Design the rear cover of a robot's left forearm. Datum: elbow axis; x outboard, y back, z up, arm hanging, mm.
- A flat steel link runs inside, its rear face at y 6. It has 3.4 holes at (x −5, z −58) and (x −14, z −106).
- The front cover meets this one at y 4.5. It is 45 wide at the wrist and 71 near the elbow, has M3 threads in front of the link's holes, and a lip that stands 2 past the joint, 1.4 under the skin.
- The hand's round root, 27 across, enters from below at x −20, z −154.
- The upper arm ends in a band 35.6 wide and 18.5 in radius about the elbow axis. The forearm swings forward round it, 0 to 90°.
- Inside the band sits a servo 36 wide. The link hangs from its steel fork, which swings with the forearm: 51 wide over the screw heads, up to 15 behind the axis and 13 above it.
- A cuff ends 36 above the axis; leave a finger's 12 to it.
- Screws should be hidden from the front.
- 80 a year.

The swing round the elbow shapes the upper end. I cut an opening 37.2 mm wide. On each side it is 0.6 mm clear of the servo and 0.8 mm clear of the band, and behind the band 1 mm. The rear wall stops 2 mm above the axis, because higher up the tapering shell would run into the band. Two ears continue beside it and cover the joint. Inside, they stay over 2 mm clear of the fork and its screw heads. They end 23 mm above the axis, which leaves 13 mm to the cuff.

The shell is 2.5 mm thick, printed in PA12 and painted. Its curved skin, rebate and sunk screw seats would need a costly mould.

Two wells, 7.5 mm wide at the bottom, sink the M3 heads from behind. Their 2.5 mm floors rest on the link, so the screws clamp both covers to steel and don't bend the skin.

A rebate 2.2 mm deep takes the front cover's lip and keeps the edges flush. The wrist opening is 27.6 mm across, 0.3 mm clear of the hand's root.

The model, in CadQuery:

```python
"""Left forearm back, drawn where it stands on the robot: the brief's datum on the elbow axis lies at x = 181, y = 0, z = 948."""

import math
import cadquery as cq

BEHIND = cq.Vector(0, 1, 0)


def polar(radius, angle):
    return radius * math.cos(math.radians(angle)), radius * math.sin(math.radians(angle))


def tan(angle):
    return math.tan(math.radians(angle))


SHEET = 3.04
CLEAR = {3: 3.4, 4: 4.5, 5: 5.5, 6: 6.6, 8: 9}
WALL = 2.5
SEAM = 0.4
SERVO_W = 32
SERVO_T = 36
FOREARM = ((794, 138, 183, -21, 23, 2.2), (830, 138, 192, -24, 27, 2.3), (868, 140, 202, -25, 31, 2.4), (905, 143, 212, -23, 33, 2.8), (926, 145, 216, -22, 30, 3.3),
           (948, 147, 215, -22, 23, 3.5), (958, 149, 213, -19, 19, 3.5), (967, 152, 210, -13, 13, 3.5), (971, 156, 206, -7, 7, 3.5))  # a finger's gap stays under the cuff at every angle
ELBOW_X, ELBOW_Z, WRIST_X, WRIST_Z, WRIST_D = 181, 948, 161, 794, 27
CROOK_LIP = ((-6, -19.6), (-16.5, -19.6), (-26, -36), (-24.2, -36), (-15.6, -21.2), (-6, -21.2))  # (y, z) from the elbow: it closes the crook and sheds a finger
FORE_WEB_Y = 3
FORE_SCREWS = ((176, 890), (167, 842))


def row_at(rows, z):
    """The row at any height, on curves that pass through the rows and never overshoot them."""
    k = min(max(sum(r[0] <= z for r in rows) - 1, 0), len(rows) - 2)
    h = rows[k + 1][0] - rows[k][0]
    t = min(max((z - rows[k][0]) / h, 0), 1)

    def slope(j, i):
        a, b = ((rows[m + 1][i] - rows[m][i]) / (rows[m + 1][0] - rows[m][0]) for m in (max(j - 1, 0), min(j, len(rows) - 2)))
        return 2 * a * b / (a + b) if a * b > 0 else 0

    return [(1 + 2 * t) * (1 - t) ** 2 * rows[k][i] + t * (1 - t) ** 2 * h * slope(k, i) + t * t * (3 - 2 * t) * rows[k + 1][i] + t * t * (t - 1) * h * slope(k + 1, i) for i in range(1, 6)]


def inset(rows, z, wall):
    """The row of the surface that lies a wall inside the skin (outside, if negative)."""
    ring = [(row_at(rows, z + rise), run) for run, rise in (polar(wall, a) for a in range(-90, 91, 3))]
    low, high = (max, min) if wall > 0 else (min, max)
    return low(r[0] + w for r, w in ring), high(r[1] - w for r, w in ring), low(r[2] + w for r, w in ring), high(r[3] - w for r, w in ring), row_at(rows, z)[4]


def section(z, x0, x1, y0, y1, n, start):
    """A level outline; fullness n is 2 for an ellipse and more for a squarer one."""
    ways = [polar(1, start + 15 * k) for k in range(24)]
    spots = [(c / (size := (abs(c) ** n + abs(s) ** n) ** (1 / n)), s / size) for c, s in ways]
    points = [cq.Vector((x0 + x1 + u * (x1 - x0)) / 2, (y0 + y1 + v * (y1 - y0)) / 2, z) for u, v in spots]
    return cq.Wire.assembleEdges([cq.Edge.makeSpline(points, periodic=True, parameters=[float(k) for k in range(25)])])


def body(rows, wall, low, high, start):
    """A smooth solid lofted through the rows, at even steps along its outline."""
    fine = [(z, *inset(rows, z, wall)[:4]) for z in (low + (high - low) * k / 200 for k in range(201))]
    run = [0]
    for a, b in zip(fine, fine[1:]):
        run.append(run[-1] + math.hypot(b[0] - a[0], max(abs(v - u) for u, v in zip(a[1:], b[1:]))))
    count = min(max(round(run[-1] / 14), 6), 26)
    heights = []
    for k in range(count + 1):
        s = run[-1] * k / count
        i = min(sum(r <= s for r in run) - 1, 199)
        heights.append(low + (high - low) * (i + (s - run[i]) / (run[i + 1] - run[i])) / 200)
    return cq.Workplane(obj=cq.Solid.makeLoft([section(z, *inset(rows, z, wall), start) for z in heights]))


def slab(y0, y1):
    return cq.Workplane("XY").box(300, y1 - y0, 2000, centered=False).translate((0, y0, 0))


def screw_well(x, y, z, d):
    """A boss that is sunk from outside: its body, and the well and hole that are cut from it."""
    def cone(width, start):
        return cq.Solid.makeCone(width / 2, width / 2 + 130 * tan(0.8), 130, cq.Vector(x, y + start, z), BEHIND)

    well = 2 * d + 1.5
    hole = cq.Solid.makeCylinder(CLEAR[d] / 2, WALL + 1, cq.Vector(x, y - 0.5, z), BEHIND)
    return cq.Workplane(obj=cone(well + 3.2, 0)), cq.Workplane(obj=cone(well, WALL)).union(cq.Workplane(obj=hole))


def arm_back(rows, y, spots, seat):
    """The back half of an arm shell, parted at y, with a rebate and screw wells."""
    def layer(wall):
        return body(rows, wall, rows[0][0] + wall, rows[-1][0] - wall, -90)

    rebate = layer(WALL / 2 - 0.15).intersect(slab(y - 2, y + 2.4))
    hollow = layer(WALL)
    screws = [screw_well(x, seat, z, 3) for x, z in spots]
    for boss, _ in screws:
        rebate = rebate.cut(boss)
        hollow = hollow.cut(boss)

    shell = layer(0).intersect(slab(y + SEAM / 2, 300)).cut(rebate).cut(hollow)
    for _, well in screws:
        shell = shell.cut(well)
    return shell


half, reach = SERVO_T / 2 + 0.6, SERVO_W / 2 + WALL + 1
crook = (
    cq.Workplane("YZ", origin=(ELBOW_X, 0, ELBOW_Z))
    .polyline([*CROOK_LIP[1:3], (-60, CROOK_LIP[2][1]), (-60, 30), (60, 30), (60, 2), (reach, 2), (reach, CROOK_LIP[0][1])])
    .close()
    .extrude(half, both=True)
)
wrist = cq.Workplane("XY", origin=(WRIST_X, 0, WRIST_Z - 1)).circle((WRIST_D + 0.6) / 2).extrude(WALL + 2.5)

result = arm_back(FOREARM, FORE_WEB_Y + SHEET / 2, FORE_SCREWS, FORE_WEB_Y + SHEET).cut(crook).cut(wrist)
```
